A programming socket sits behind a small window in the side of a robot joint's cap. This part shuts the window and comes out by hand tool when the controller is reloaded.

- Window: 4 mm high from the cap's rim, 5.4 mm wide at its top and 5.9 mm at the rim, with straight sides.
- The rim side is closed by a metal plate. It is flat under the cap's wall, and 0.2 mm outside the cap it steps up by 0.6 mm, with a 0.3 mm chamfer.
- The cap's wall lies between about 30 and 31.2 mm from the joint's axis at the rim.
- Inside, the circuit board's edge is at 29.2 mm.
- Nothing may stand out of the cap.
- It must keep out dust and dripping water from -20 to 50 °C, in daylight.
- It is held by nothing else, and is put in before the cap is screwed down.
- 10,000 a year.

A plug that seals and holds by its own squeeze calls for rubber. EPDM stands weather and cold. The part has one outline and one thickness, so it is cut from sheet on a steel-rule die and needs no mould.

The outline is the window's own tapered shape made larger: 4.3 mm high and 5.7 mm wide at the top, widening to about 6.2 mm at the foot. That squeezes it by about 0.15 mm on each side, and the plate under the rim presses the foot. The corners have a 0.3 mm radius.

The taper helps assembly, since the bung goes in from the open rim, wide end last.

The sheet is 1.5 mm thick, a little more than the wall. Set just outside the board's edge, it fills most of the wall's depth and still ends 0.15 to 0.4 mm below the cap's surface, where it is not easily rubbed out.

The plate's step stands before the lowest 0.6 mm of the window. So the bung is picked out top first and goes back foot first, and the rubber bends over the step.

The part in CadQuery (millimetres):

```python
"""Service bung, lying flat: y runs up from its foot, 0.15 below the cap's rim, and z outward from its inner face, 29.3 from the joint's axis."""

import math
import cadquery as cq

EDGE = 0.3  # radius of the outline's corners
CAP_CORE_DRAFT = 3.6
SERVICE_W = 5.4
SERVICE_H = 4
BUNG_T = 1.5
BUNG_SQUEEZE = 0.15


def tan(degrees):
    return math.tan(math.radians(degrees))


def window_corners(width, height):
    """An opening in the cap's wall, from its rim up."""
    foot = width / 2 + height * tan(CAP_CORE_DRAFT)
    return [(-foot, 0), (foot, 0), (width / 2, height), (-width / 2, height)]


BUNG_CORNERS = window_corners(SERVICE_W + 2 * BUNG_SQUEEZE, SERVICE_H + 2 * BUNG_SQUEEZE)

bung = (
    cq.Workplane("XY")
    .polyline(BUNG_CORNERS)
    .close()
    .extrude(BUNG_T)
    .edges("|Z")
    .fillet(EDGE)
)

result = bung
```
